On a robot's turning head, a 58 mm cable sleeve leaves for the arm. It needs a firm hold there, so that the arm's movement doesn't pull at the loop behind it.

Coordinates in mm from the swivel axis and the floor, x forward, y left. The head offers a machined pad at z 362, from x 104 to 176 and y −162 to −118, with M8 threads at (130, −146) and (160, −138). Beside it a boss 38 mm across stands at (196, −102), up to z 396. The sleeve's bought saddle clamp needs an upright seat at y −246, facing the robot, centred at x 172, z 432. The sleeve rises forward there at 30°, with its axis 30 mm from the seat, and then swings outward: by x 312, z 575 its axis lies at y −244. The clamp's foot is 100 × 36, with two M6 screws 84 apart, 8 long, through 1.5 mm of foot.

Allow a 200 N pull in any direction. Stay inside y −275. Oil mist and splashes; 1,500 a year.

The pad is level and the clamp's seat upright, so one strip with one right-angled bend joins them. It is laser-cut from 6 mm S355, bent on the brake and painted.

The clamp stands askew by 30°, so its foot spreads both along and up the seat. A strip 120 mm wide and an upright leg ending at z 488 hold all of it, with its screws square to the sheet.

Six millimetres gives the M6 screws a full diameter of thread in the sheet itself, without nuts behind. Strength follows easily. The sleeve's axis lies 54 mm out from the pad's edge and 67 mm above the sheet's middle, so the worst pull has a lever of 86 mm. The pad backs only 64 mm of the strip's width, or 64 × 6² / 6 = 384 mm³: 200 N × 86 mm / 384 mm³ = 45 MPa, an eighth of the steel's yield point. The upright leg lies outside the sleeve, between y −246 and −252, and so also shields it from knocks as far as the clamp.

Ahead of the clamp, a leg of full height would be in the way. It would leave the sleeve 1 mm of room up to x 232, where the sleeve's outward swing needs about 8 mm, so the sleeve would chafe on the front edge whenever the arm moves. The leg's upper front corner is therefore cut off along a line from x 163, z 488 to x 232, z 382. That still leaves the whole foot on the sheet, which now ends about 5 mm ahead of the clamp, where the sleeve has swung out by 1 mm at most. The new edge is rounded to 2 mm on the sleeve's side, while the sheet is still flat.

The part in CadQuery (millimetres):

```python
"""Head bracket. The origin is the brief's (172, −124, 362), level with the pad; x runs outward, along the brief's −y, y runs forward and z up."""

import math
import cadquery as cq

CLEARANCE = {8: 9}
BRACKET_PAD_Z = 362
SADDLE_SPAN = 42
BRACKET_T = 6
SWEEP_Y, BRACKET_X = -252, 172
BRACKET_SCREWS = ((130, -146), (160, -138))  # M8, at the brief's (x, y)
HEAD_SADDLE_Z, HEAD_SADDLE_TURN = 432, math.radians(60)
SADDLE_SCREW_D = 6


def bend_radius(t):
    return 1.5 * t


leg, height, width = -124 - SWEEP_Y, 126, 120
CORNER_CUT, CUT_EDGE = ((-9, 126), (60, 20)), 2  # clears the sleeve's outward swing: the ends (y, z) of the cut across the leg's upper front corner, and the radius of its edge toward the sleeve

t, r = BRACKET_T, bend_radius(BRACKET_T)

# the bent strip
part = (
    cq.Workplane("XZ")
    .moveTo(0, 0)
    .lineTo(leg - t - r, 0)
    .tangentArcPoint((leg, t + r), relative=False)
    .lineTo(leg, height)
    .lineTo(leg - t, height)
    .lineTo(leg - t, t + r)
    .tangentArcPoint((leg - t - r, t), relative=False)
    .lineTo(0, t)
    .close()
    .extrude(width / 2, both=True)
)

# the corner cut and its rounded edge
(y0, z0), (y1, z1) = CORNER_CUT
corner = (
    cq.Workplane("YZ", origin=(leg - t - 1, 0, 0))
    .polyline([(y0, z0), (y1, z1), (y1 + 5, z1), (y1 + 5, z0 + 5), (y0, z0 + 5)])
    .close()
    .extrude(t + 2)
)
middle = (leg - t, (y0 + y1) / 2, (z0 + z1) / 2)
part = part.cut(corner).edges(cq.selectors.NearestToPointSelector(middle)).fillet(CUT_EDGE)

# clearance holes for the screws into the pad
pad_holes = (
    cq.Workplane("XY", origin=(0, 0, -1))
    .pushPoints([(-124 - y, x - BRACKET_X) for x, y in BRACKET_SCREWS])
    .circle(CLEARANCE[8] / 2)
    .extrude(t + 2)
)

# tapped holes for the saddle, right through the leg
saddle_y = SADDLE_SPAN * math.cos(HEAD_SADDLE_TURN)
saddle_z = SADDLE_SPAN * math.sin(HEAD_SADDLE_TURN)
saddle_holes = (
    cq.Workplane("YZ", origin=(leg - t - 1, 0, HEAD_SADDLE_Z - BRACKET_PAD_Z))
    .pushPoints([(saddle_y, -saddle_z), (-saddle_y, saddle_z)])
    .circle(SADDLE_SCREW_D / 2)
    .extrude(t + 2)
)

result = part.cut(pad_holes).cut(saddle_holes)
```
